- Holds three cables inside a robot's wrist, so that their pull at each bend doesn't reach the motor's plugs.
- Place: a channel beside the motor. From the motor's axis, the motor's flat side is at 20 mm and the channel's back wall at 27 mm. The channel is 26 mm wide, with 6.5 mm radii in its back corners.
- Two cables of 3.2 mm run 23 mm from the axis, 3.5 mm to either side of the middle. One of 3 mm runs at 22.6 mm, 9 mm to one side.
- The cables already carry their plugs when they are laid in. The motor goes in last.
- Some grease and coolant mist. One per arm, 300 a year.

Plugs can't be threaded through closed holes, so each hole needs a way in from the side. I cut the grip from 5 mm nitrile sheet, which grips without cutting the sheath and stands grease.

It fills the channel's 26 mm width and follows the corner radii. In depth it measures 7.3 mm for a 7 mm gap, so the motor squeezes it by 0.3 mm as it goes in. The holes are 2.9 and 2.7 mm, also 0.3 under the cables. A 1.2 mm slit runs from each hole to the motor's side: the cable is pressed in there, and the motor then shuts the slits. The grip is bonded to the channel so that it can't creep along with the cables. Its hold hasn't been measured and needs a pull test.

CAD program (CadQuery, mm):

```python
"""Cable grip."""

import cadquery as cq

MOTOR_FRAME = 40
WRIST_CHANNEL = (26, 27, 6.5)  # width, top, corner radius
GRIP_THICK = 5
GRIP_SQUEEZE = 0.3
GRIP_SLIT = 1.2
EARTH_D = 3
FLEX_D = 3.2
WRIST_LANES = [(-3.5, 23, FLEX_D), (3.5, 23, FLEX_D), (-9, 22.6, EARTH_D)]  # x, y, diameter

width, top, corner = WRIST_CHANNEL
bottom = MOTOR_FRAME / 2 - GRIP_SQUEEZE

grip = (
    cq.Workplane("XY")
    .box(width, top - bottom, GRIP_THICK, centered=(True, False, False))
    .translate((0, bottom, 0))
    .edges("|Z and >Y")
    .fillet(corner)
)

for x, y, d in WRIST_LANES:
    lane = cq.Workplane("XY").center(x, y).circle((d - GRIP_SQUEEZE) / 2).extrude(GRIP_THICK)
    slit = cq.Workplane("XY").center(x, y - (d + 2) / 2).rect(GRIP_SLIT, d + 2).extrude(GRIP_THICK)
    grip = grip.cut(lane.union(slit))

result = grip
```
